Please design the cover of a drone's slide-in battery pack. Datum: middle of the case's front edge, on its rim; y toward the tail, z up, mm.

The case is 37.4 x 96 outside, with 1.0 walls and corner radii of 1.6 in front and 4.5 behind. Screw bosses, 3.1 across, stand at (±13, 5.7) and (±14.6, 74.3), with tops at z -1.4, for 1.4 screws with heads 2.7 across and 1.2 high.

Two notches in the case's rim are open above their connectors: in front 12.3 wide, connector top at z -2.7; behind 8.8 wide, connector top at z -1.9.

The cell, 34 wide, lies from y 9.75 to 66.25 with its top at z -1.45. Thin charging leads run along both its long edges, close under the lid.

The pack slides under a roof at z 1.3, which ends at y 88, and should not rattle. The user pulls it out by its tail.

A charger centred at y 86.2 gives off nearly 1 W. Its indicator lamp is at (7, 90.8) and must be visible. 100,000 are needed a year.

Only 1.3 mm lies between rim and roof, so the lid is a 1 mm ABS plate that leaves 0.3 mm. Two short rails near the tail rise another 0.2 mm. They take up most of the play where the pack would rattle, without rubbing along its whole length.

Screw heads must not touch the roof. They sink 1.4 mm into round bosses that reach down to those of the case. Lips 2 mm deep inside the long walls locate the lid and stiffen its edges near both ends. The 60 mm between them, beside the cell and its leads, have no lip and are only as stiff as the plate. Two tongues fill the rim's notches down to the connectors, so the openings close round them.

Behind the bay's mouth height is free, and two ribs, 0.7 mm high, give a finger its grip. Five slots, 9 x 1.2 mm, let out the charger's heat, and a 3 mm hole shows the lamp. With the pack in the drone the roof covers 6.3 mm of each slot's length, so the pack should be charged outside it.

Lips, tongues and bosses hang from the underside, rails and ribs stand on top, so a plain two-part injection mould makes it.

CAD program (build123d, mm):

```python
"""Battery lid. The origin is the drone's: the brief's datum lies at (0, -24, 19.7), with the axes the same way."""

import functools
import math
from build123d import *

THIN = 1.0  # the case's walls, the lid's plate and the seats under its screw heads
DRAFT = 0.7  # degrees, on ribs, bosses and pins
SLOPE = math.tan(math.radians(DRAFT))
SMALL_CLEAR = 1.7
SMALL_SINK = 3.0
TAIL = 64
PACK_HALF = 18.7
PACK_FRONT = -24
PACK_RIM = 19.7
PACK_TOP = 20.7
PACK_END = TAIL + 8
BAY_TOP = 21
CELL_L = 56.5
CELL_Y = 14
LATCH_BARB = 59
LID_SCREWS, LID_SEAT = [(13, -18.3), (14.6, 50.3)], PACK_TOP - 1.4
PLUG_HALF = 6
PLUG_Z = 12
PLUG_H = 5
CHARGER_Y = PACK_END - 9.8
CHARGER_Z = 13.4
CHARGE_LAMP = (7, CHARGER_Y + 4.6)


def both_sides(half):
    """A whole outline from its +x half."""
    return [*half, *((-x, y, r) for x, y, r in reversed(half))]


def pairs(*spots):
    """Each spot and its mirror image across the centre line."""
    return [(side * x, y) for x, y in spots for side in (1, -1)]


def oblong(x0, x1, y0, y1, r=0):
    (x0, x1), (y0, y1) = sorted((x0, x1)), sorted((y0, y1))
    return [(x0, y0, r), (x1, y0, r), (x1, y1, r), (x0, y1, r)]


def outline(corners, z, inset=0):
    """The closed line through corners (x, y, radius), anticlockwise, at height z and moved inward by inset."""
    points, ends, edges = [Vector(x, y, z) for x, y, _ in corners], [], []
    for k, point in enumerate(points):
        a, b = (point - points[k - 1]).normalized(), (points[(k + 1) % len(points)] - point).normalized()
        turn = math.atan2(a.cross(b).Z, a.dot(b))
        inward = Vector(0, 0, 1).cross(a + b).normalized()
        point += inward * (inset / math.cos(turn / 2))
        radius = corners[k][2] and max(corners[k][2] - math.copysign(1, turn) * inset, 0.3)
        run = radius * abs(math.tan(turn / 2))
        ends.append((point - a * run, point + inward * math.copysign(radius / math.cos(turn / 2) - radius, turn), point + b * run))
    for k, (start, middle, end) in enumerate(ends):
        if corners[k][2]:
            edges.append(Edge.make_three_point_arc(start, middle, end))
        edges.append(Edge.make_line(end, ends[(k + 1) % len(ends)][0]))
    return Wire(edges)


def stack(corners, *levels):
    """A loft of one outline through levels (z, inset): draft and chamfers in one feature."""
    return Solid.make_loft([outline(corners, z, inset) for z, inset in levels], ruled=True)


def rib(corners, root, tip):
    """A drafted rib or pocket that has its outline at the tip and grows toward the root."""
    return stack(corners, (root, -SLOPE * abs(tip - root)), (tip, 0))


def pin(x, y, d, root, tip, slope=SLOPE):
    """A drafted boss or core pin, d across at its tip."""
    length = abs(tip - root)
    return Solid.make_cone(d / 2 + slope * length, d / 2, length, Plane((x, y, root), z_dir=(0, 0, tip - root)))


def rod(x, y, d, z0, z1):
    return Solid.make_cylinder(d / 2, abs(z1 - z0), Plane((x, y, min(z0, z1))))


def sunk_hole(x, y, d, sink, mouth, seat, end):
    """A screw's clearance hole with its counterbore."""
    return pin(x, y, sink, mouth, seat) + rod(x, y, d, seat, end)


def pack_plan():
    return both_sides([(PACK_HALF, PACK_FRONT, 1.6), (PACK_HALF, PACK_END, 4.5)])


@functools.cache
def make_battery_lid():
    with BuildPart() as lid:
        add(stack(pack_plan(), (PACK_RIM, 0), (PACK_TOP - 0.4, 0.02), (PACK_TOP, 0.4)))
        for side in (1, -1):  # lips that locate and stiffen it, and rails that take up the play under the bay's roof
            for y0, y1 in ((PACK_FRONT + 2.5, PACK_FRONT + 9), (CELL_Y + CELL_L / 2 + 3, PACK_END - 4.5)):
                add(rib(oblong(side * (PACK_HALF - 2), side * (PACK_HALF - THIN - 0.08), y0, y1), PACK_RIM + 0.1, PACK_RIM - 2))
            add(rib(oblong(side * 9, side * 15, PACK_FRONT + THIN + 0.08, PACK_FRONT + 2), PACK_RIM + 0.1, PACK_RIM - 1.2))
            add(stack(oblong(side * 14, side * 16.4, LATCH_BARB - 4, TAIL + 0.5), (PACK_TOP, 0), (BAY_TOP - 0.1, 0.6)))
        for y in (PACK_END - 2.8, PACK_END - 1.1):  # finger ribs
            add(stack(oblong(-12, 12, y - 0.55, y + 0.55, 0.5), (PACK_TOP, 0), (PACK_TOP + 0.7, 0.2)))
        add(rib(oblong(-PLUG_HALF, PLUG_HALF, PACK_FRONT + 0.1, PACK_FRONT + THIN), PACK_RIM + 0.1, PLUG_Z + PLUG_H))
        add(rib(oblong(-4.3, 4.3, PACK_END - THIN, PACK_END - 0.1), PACK_RIM + 0.1, CHARGER_Z + 4.4))
        for x, y in pairs(*LID_SCREWS):
            add(pin(x, y, SMALL_SINK + 1.9, PACK_RIM + 0.1, LID_SEAT - THIN))
            add(sunk_hole(x, y, SMALL_CLEAR, SMALL_SINK, PACK_TOP, LID_SEAT, LID_SEAT - THIN), mode=Mode.SUBTRACT)
        with Locations((*CHARGE_LAMP, PACK_TOP)):  # window over the charging lamp
            Hole(1.5, THIN)
        with BuildSketch(Plane.XY.offset(PACK_RIM)):  # vents over the charger; the air comes in round the latch in the case's floor
            with Locations((-2.6, CHARGER_Y)), GridLocations(2.6, 0, 5, 1):
                SlotOverall(9, 1.2, rotation=90)
        extrude(amount=THIN, mode=Mode.SUBTRACT)
    return lid.part


result = make_battery_lid()
```
